- Function: carry a pair of cross arms on the upright bar of a glass-lifting frame, and let the crew move them in steps.
- The bar is a 50 mm square tube with 6 mm corner radii. Its centre line, at the height of the locking pin, is the datum.
- A 10 mm pin passes front to back through bar and sleeve at the datum. The bar's holes for it are 10.5 mm.
- On the left and right, an arm of 50 mm square tube is welded on. Each has a suction cup 285 mm from the datum.
- Load: 2.45 kN per sleeve, normally shared by both cups. If one vacuum circuit fails, a single cup takes it all and twists the sleeve round the bar with 700 Nm.
- It must slide by hand, also when dirty.
- Outdoor use; 300 a year.

A length of larger square tube is already a sleeve, so it is sawn from 60 x 60 mm stock with a 4.4 mm wall. The 51.2 mm bore leaves 0.6 mm on each side of the bar, less 0.14 mm for the zinc on both faces. Common welded tube does not hold that: it may be 0.6 mm narrow with each wall 0.44 mm too thick, which takes 1.5 mm off the bore, and its seam stands up inside. Such a sleeve may not go on the bar at all. So the sleeve is ordered as precision tube with its inner seam removed, the bore at least 51.2 mm and the wall at least 4.4 mm. The bar's designer is asked for precision tube too, at most 49.9 mm wide before galvanising. That keeps 0.5 mm on each side: loose enough to slide with some dirt. The square shape stops it turning, since the pin hole is wide enough to leave that to the bore.

It is 80 mm long, which leaves 15 mm above and below each 50 mm arm for the weld. The arms' front and rear walls lie only 4 mm inside those of the sleeve, so most of the bending passes straight on. At 700 Nm these walls, 55.6 mm apart, carry 12.6 kN each. Beside the pin hole that is 12,600 / 295 = 43 MPa on average. The 4 mm step costs more: it bends the sleeve's sides with 12,600 x 4.3 = 54,000 Nmm, which cannot spread far beyond the arm's 50 mm height. On that height alone it is 54,000 / 161 = 335 MPa. The tube is S355, which yields at 355 MPa, so it holds, but with only a twentieth to spare.

One 13 mm hole is drilled through front and rear in a jig, at mid-length. A 10.5 mm hole like the bar's would be too tight: in the tubes ordered above, the bore meets the bar's corners only after 1.5 to 3 degrees of turn, but the pin would bind in its holes at about 1 degree. It would then take the 700 Nm itself, 12.6 kN at each end, and could bend. The 13 mm hole frees the pin to 3.4 degrees, so that the bore takes the twist. It also lets the sleeve sit up to 1.75 mm above or below the datum, which does a suction cup no harm. The sleeve is galvanised, since paint would scrape off as it slides. It is dipped with its arms welded on, and its sides alone would shut their inner ends, where air, acid and zinc would be trapped; that can spatter in the bath and leaves bare steel. So a 16 mm vent is drilled through both sides at mid-length before the arms are welded on. It lies midway between the arms' front and rear walls, where the sides bend at most a third as much as beside those walls.

The part in build123d (millimetres):

```python
"""Arm sleeve."""

from math import radians, sin, tan
from build123d import *

SLEEVE = 60
SLEEVE_WALL = 4.4  # precision tube, inner seam removed; leaves a bore of 51.2
ARM_SLEEVE_L = 80
X, Y = Vector(1, 0, 0), Vector(0, 1, 0)
CUT = Mode.SUBTRACT


def closed(corners):
    """A face from corners, each given as the start, middle and end of its arc."""
    edges = []
    for (a, m, b), (following, _, _) in zip(corners, corners[1:] + corners[:1]):
        if (a - b).length > 1e-6:
            edges.append(Edge.make_three_point_arc(a, m, b))
        if (b - following).length > 1e-6:
            edges.append(Edge.make_line(b, following))
    face = Face(Wire(edges))
    return face if face.normal_at().Z > 0 else -face


def outline(points):
    """A polygon through (x, y), rounded where a point is (x, y, radius)."""
    corners = []
    for before, here, after in zip(points[-1:] + points[:-1], points, points[1:] + points[:1]):
        p, r = Vector(*here[:2]), sum(here[2:])
        u, v = (Vector(*before[:2]) - p).normalized(), (Vector(*after[:2]) - p).normalized()
        half = radians(u.get_angle(v)) / 2
        corners.append((p + u * (r / tan(half)), p + (u + v).normalized() * (r / sin(half) - r), p + v * (r / tan(half))) if r else (p, p, p))
    return closed(corners)


def panel(u, v, r=0):
    """A rectangle over the spans u and v, with corners of radius r."""
    return outline([(u[0], v[0], r), (u[1], v[0], r), (u[1], v[1], r), (u[0], v[1], r)])


def span(size, middle=0):
    return middle - size / 2, middle + size / 2


def window(x, y, w, h, r=0):
    return panel(span(w, x), span(h, y), r)


def circles(d, points=((0, 0),)):
    return [Face(Wire.make_circle(d / 2)).moved(Pos(*p)) for p in points]


def box_section(w, h, wall, r):
    return window(0, 0, w, h, r) - window(0, 0, w - 2 * wall, h - 2 * wall, r - wall)


def seat(point, way):
    """A place whose z axis points along way: where a screw's head bears, or a hole begins."""
    return Plane(origin=point, z_dir=way).location


def seats_x(points, x, way):
    return [seat((x, y, z), X * way) for y, z in points]


def boss(d, length, *seats, mode=Mode.ADD):
    """A round pad that stands on each seat."""
    extrude([circles(d)[0].moved(s) for s in seats], length, mode=mode)


def drill(d, depth, seats):
    boss(d, -depth, *seats, mode=CUT)


length = ARM_SLEEVE_L

with BuildPart() as part:
    extrude(box_section(SLEEVE, SLEEVE, SLEEVE_WALL, 8), length / 2, both=True)
    drill(13, SLEEVE, seats_x([(0, 0)], SLEEVE / 2, 1))  # wide, so that the bore takes the twist and not the pin
    drill(16, SLEEVE, [seat((0, SLEEVE / 2, 0), Y)])  # vents the arms in the zinc bath

result = part.part
```
